- Bearing for a pivot in a small robot's knee. Each robot has eight, so 800 a year.
- It sits in a 6.0 mm hole in a metal plate 1.5 thick, and must stay there without glue.
- A steel shoulder screw, 3.98 across, turns in it by up to 60° to and fro as the robot walks and squats.
- On one side of the plate a moving metal link passes, 0.7 from the plate's face. The two must not rub on each other, and the link must stay free.
- Radial load: up to 100 N if the knee's servo stalls.
- Indoors, dusty, and nobody will oil it.

Running dry on steel under a light load suits acetal, turned from bar. A moulding tool would hardly pay for 800 simple rings a year.

The sleeve is 6.06 mm across, a press fit of 0.06 in the 6.0 hole, and as long as the plate is thick. A 0.3 mm chamfer leads it in. Pressing closes the bore, so I turn it to 4.1 mm and expect about 4.04, which leaves the screw 0.06 mm of play.

A flange, 8 mm across, keeps plate and link apart. It is 0.5 mm thick in the 0.7 mm gap, so the link has 0.2 mm of side play and cannot bind.

Sleeve and flange together give 2 mm of bearing length. At stall the pressure is 100 / (4 x 2) = 12.5 MPa, acceptable for slow swinging.

CAD program (FreeCAD, mm):

```python
"""Knee bush."""

import FreeCAD as App
import Part
from FreeCAD import Vector

SHEET = 1.5
LEAD_IN = 0.3
LINK_HALF = 27
KNEE_HALF = 29.2
BUSH_BORE = 4.1
BUSH_SEAT = 6
BUSH_GRIP = 0.06
BUSH_FLANGE = 8
BUSH_PLAY = 0.2
KNEE_GAP = KNEE_HALF - SHEET - LINK_HALF


def bush(gap):
    """Its flange lies in the gap between plate and link, and bears on the plate at z = 0; the sleeve is pressed into the plate, toward +z."""
    flange, sleeve = gap - BUSH_PLAY, (BUSH_SEAT + BUSH_GRIP) / 2
    base = Vector(0, 0, -flange)
    part = Part.makeCylinder(BUSH_FLANGE / 2, flange, base)
    part = part.multiFuse([
        Part.makeCylinder(sleeve, SHEET - LEAD_IN),
        Part.makeCone(sleeve, sleeve - LEAD_IN, LEAD_IN, Vector(0, 0, SHEET - LEAD_IN)),
    ])
    bore = Part.makeCylinder(BUSH_BORE / 2, flange + SHEET + 2, base - Vector(0, 0, 1))
    return part.cut(bore).removeSplitter()


result = bush(KNEE_GAP)
Part.show(result)
```
